An aluminium piston must not touch the bore of its air cylinder. This ring keeps it off.

- Bore: 50 mm, honed and hard anodised.
- Piston: 49.4 mm in diameter, one piece, with a groove 46.9 mm in diameter and 6 mm wide. The ring has to get over the piston's edge into the groove.
- Side load is up to 230 N, sliding at 0.5 m/s.
- Greased once, then unoiled air at 0 to 50 C. The ring must not bind when warm.
- It does not have to seal.
- 3,000 a year.

Acetal slides well on anodised aluminium with little grease, and 3,000 a year of one plain shape suits an injection mould. The wall is an even 1.45 mm, which fills and cools evenly.

The outside is 49.8 mm. That leaves 0.1 mm a side in the bore, against 0.3 mm for the piston, so the ring touches first. It is 5.8 mm wide, with 0.2 mm of play in the groove. The load spreads to 230 / (5.8 x 49.8) = 0.8 MPa.

A 1.5 mm split, moulded in, lets the ring spring open over the piston. It also takes up heat: from 20 to 50 C the ring grows about 0.5 mm in circumference, which closes the gap partly instead of jamming the bore. The gate sits at a side face, away from the running surface.

CAD program (FreeCAD, mm):

```python
"""Wear ring."""

import FreeCAD as App
import Part
from FreeCAD import Vector

WEAR_GROOVE = (46.9, 3.5, 6)  # diameter, start, width
SIDE_PLAY, SPLIT = 0.2, 1.5  # play in the groove's width, and width of the split
WEAR_D = 49.8
outer = WEAR_D
seat = WEAR_GROOVE

width = seat[2] - SIDE_PLAY
base = Vector(0, 0, -width / 2)

ring = Part.makeCylinder(outer / 2, width, base)
ring = ring.cut(Part.makeCylinder(seat[0] / 2, width, base))
ring = ring.cut(Part.makeBox(outer, SPLIT, width, Vector(-outer, -SPLIT / 2, -width / 2)))

result = ring
Part.show(result)
```
